Two cross members span the robot's chassis, one in front of the controller and one behind. We need a tie between them on each side of the controller, to keep them parallel when the robot is shoved.

Take the point midway between the members as datum. Their centrelines lie 69.85 mm either side of it. Each is 25.4 mm wide and offers a 4.6 mm square hole for a No. 8-32 screw, at 63.5 mm from the datum. The tie passes under both members and over the centre plate, whose top lies 1.6 mm below the members' undersides. The two ties' centrelines are 101.6 mm apart, and the controller between them is 86 mm wide.

Allow 60 N along a tie, the robot's whole weight as grip. Use is indoors, with handling by students. 2,000 a year.

The gap sets the thickness: a flat bar of 1.6 mm steel fills it, so the bar touches the members above and the plate below.

It is 139.7 mm long, eleven grid pitches, and ends under the members' centrelines. The first and last of its eleven 4.6 mm square holes then fall on the screws at ±63.5 mm. The holes between keep the bar usable elsewhere in the kit.

A width of 12.7 mm, one pitch, leaves about 1.4 mm beside the controller. Beside a hole, (12.7 − 4.6) × 1.6 = 13 mm² carries 60 N at under 5 MPa, so strength decides nothing here.

The outline is laser cut from DC01. The corners are clipped by 1.7 mm and the bar is tumbled, because students handle it. Zinc plating keeps off rust.

CAD program (CadQuery, mm):

```python
"""Controller bar."""

import cadquery as cq

PITCH = 12.7
HOLE = 4.6  # square
DIAMOND = 3.4  # small holes of the plates, over corners
PLATE_T = 1.6
TIE_BAR_HOLES = 11

result = (
    cq.Workplane("XY")
    .box(TIE_BAR_HOLES * PITCH, PITCH, PLATE_T, centered=(True, True, False))
    .edges("|Z")
    .chamfer(DIAMOND / 2)
    .faces(">Z")
    .workplane(origin=(0, 0, PLATE_T))
    .rarray(PITCH, PITCH, TIE_BAR_HOLES, 1)
    .rect(HOLE, HOLE)
    .cutThruAll()
)
```
